A small pneumatic gripper turns 90° on this shaft while a slide carries it along; ten a year. From the housing's face (0), two bearings of 10 mm bore lie at 0 to -6 and -16 to -22 mm, with inner rings 13.8 mm across and outer rings that begin at 14.4 mm. A lever's hub fills -22 to -38 mm; its M4 set screw, 4.5 mm from the end, comes in square to the lever's arm. The gripper's back stands at +9 mm, with two M4 threads 22 mm apart on a line 45° from that arm. Seen from the gripper, this line lies 45° anticlockwise from the arm, and the set screw 90°. The gripper and what turns with it weigh about 0.3 kg, centred 35 mm in front of the housing, and are braked from 0.4 m/s in 7 mm; the shaft goes in by hand with the gripper already on it.

Braking at 0.4² / (2 x 0.007) = 11 m/s², together with gravity, puts about 4.5 N on the gripper. At 35 mm this bends the 10 mm journal with 0.16 N m, or 1.6 MPa. The bearings set the size, not the strength.

It is turned from C45 bar in one piece, so flange and journal run true to each other. The journal is 9.99 mm and 38 mm long. It slides into the rings by hand; a press fit would have to be driven home through the gripper.

A shoulder 13 mm across and 1 mm long bears on the inner ring only and keeps the flange off the housing. The flange is 34 mm across and 8 mm thick. Its two screw heads sink 4.5 mm into the back, so they clear the housing. A flat 9 mm long at the far end takes the set screw and fixes the lever's angle.

CAD program (OpenSCAD, mm):

```openscad
/* Wrist shaft. */

$fn = 96;
eps = 0.01;

M4_CLEAR = 4.5;
M4_SINK = 8;
M4_SINK_DEPTH = 4.5;
LEAD_IN = 0.5;
WRIST_BEARING = [10, 22, 6];
WRIST_SHOULDER = 13;
WRIST_JOURNAL = WRIST_BEARING[0] - 0.01;  // g6: the shaft already carries the gripper when it goes in, so it is pushed in by hand
WRIST_FLANGE_D = 34;
WRIST_FLANGE = 8;
WRIST_FLANGE_GAP = 1;
WRIST_SHAFT_L = 38;
WRIST_FLAT = 4.5;
WRIST_TURN = 90;
LEVER_THICK = 9;
GRIPPER_SCREWS = [-11, 11];

// From the lever's end to the flange's face; z = 0 is the shoulder on the bearing.
module wrist_shaft_profile() {
    r = WRIST_JOURNAL / 2;
    face = WRIST_FLANGE_GAP + WRIST_FLANGE;
    c = LEAD_IN;
    polygon([
        [0, -WRIST_SHAFT_L],
        [r - c, -WRIST_SHAFT_L],
        [r, c - WRIST_SHAFT_L],
        [r, 0],
        [WRIST_SHOULDER / 2, 0],
        [WRIST_SHOULDER / 2, WRIST_FLANGE_GAP],
        [WRIST_FLANGE_D / 2 - c, WRIST_FLANGE_GAP],
        [WRIST_FLANGE_D / 2, WRIST_FLANGE_GAP + c],
        [WRIST_FLANGE_D / 2, face - c],
        [WRIST_FLANGE_D / 2 - c, face],
        [0, face]
    ]);
}

module counterbored(depth) {
    translate([0, 0, -eps]) {
        cylinder(d = M4_CLEAR, h = depth + 2 * eps);
        cylinder(d = M4_SINK, h = M4_SINK_DEPTH + eps);
    }
}

module wrist_shaft() {
    difference() {
        rotate_extrude() wrist_shaft_profile();

        translate([-WRIST_SHOULDER / 2, WRIST_FLAT, -WRIST_SHAFT_L - eps])
            cube([WRIST_SHOULDER, WRIST_SHOULDER - WRIST_FLAT, LEVER_THICK + eps]);

        for (s = GRIPPER_SCREWS)
            rotate([0, 0, WRIST_TURN / 2])
                translate([s, 0, WRIST_FLANGE_GAP])
                    counterbored(WRIST_FLANGE);
    }
}

wrist_shaft();
```
